- Closes the front of a welding press's upper arm and carries the press head.
- Datum: centre line and lower edge of the head's back plate, which is 380 wide, 600 high and 25 thick.
- That plate has 17.5 holes for M16 at x ±152, from z 30 to 546 in steps of 86, and 10 mm dowel holes at x ±152, z 331. Through a 14 mm hole at x -78, z 325, a sensor cable runs back into the arm.
- Behind, two 8 mm cheek plates of the arm arrive at x 182 to 189 on each side, from z -5 to 590. Two 6 mm webs arrive at z 42 to 48 and 574 to 580.
- Load: 12 kN upward, 120 in front of the joint, at every weld.
- The head must sit flat and return to the same place after removal.
- Indoors, with weld spatter. 20 a year.

The joint needs a flat, stiff seat more than strength. The moment is 12 kN x 120 = 1.44 kN·m. Shared over fourteen screws and pivoting at the top edge, it adds only about 0.5 kN to the lowest ones.

The part is a laser-cut S235 plate, 390 x 595 x 20, welded to cheeks and webs. Welding pulls it out of flat, so the front is faced afterwards, and the threads are cut then too. Twenty millimetres gives an M16 thread 1.25 diameters long without nuts inside the arm. The 390 width leaves an edge of about 6 outside the cheeks for the weld.

A window of 240 x 459 lightens the middle, opens the arm from the front and lets the sensor cable through. It leaves the screws close to the cheeks, where the load passes. Two 10 mm holes are reamed together with the head's plate once the head is aligned, so that dowels bring it back.

The model, in build123d:

```python
"""Arm face.

The origin is the middle of this plate's own lower edge, on its back: 5 below the brief's datum.
Here y points up, and z to the front.
"""

from build123d import *

COLUMN_TOP = 1990
ARM_HALF = 195
ARM_FACE_T = 20
ARM_Z0 = 1395
ARM_WEB_Z = (1442, 1974)
HEAD_BOLT_X, HEAD_BOLT_Z, DOWEL_Z = 152, [1430 + 86 * k for k in range(7)], 1731
CUT = Mode.SUBTRACT


def both(v, middle=0):
    return (middle - v, middle + v)


def grid(xs, ys):
    return [(x, y) for x in xs for y in ys]


def datum(u, v):
    """A sketch plane that takes the whole machine's coordinates, heights from the floor, with the piece's origin at u, v."""
    return Plane((-u, -v, 0))


def rect(x0, x1, y0, y1, r=0, mode=Mode.ADD):
    with Locations(((x0 + x1) / 2, (y0 + y1) / 2)):
        if r:
            RectangleRounded(abs(x1 - x0), abs(y1 - y0), r, mode=mode)
        else:
            Rectangle(abs(x1 - x0), abs(y1 - y0), mode=mode)


def circles(d, points):
    with Locations(*points):
        Circle(d / 2, mode=CUT)


with BuildPart() as piece:
    with BuildSketch(datum(0, ARM_Z0)):
        rect(*both(ARM_HALF), ARM_Z0, COLUMN_TOP)
        rect(-120, 120, ARM_WEB_Z[0] + 18, ARM_WEB_Z[1] - 55, 20, CUT)
        circles(16, grid(both(HEAD_BOLT_X), HEAD_BOLT_Z))
        circles(10, grid(both(HEAD_BOLT_X), [DOWEL_Z]))
    extrude(amount=ARM_FACE_T)

result = piece.part
```
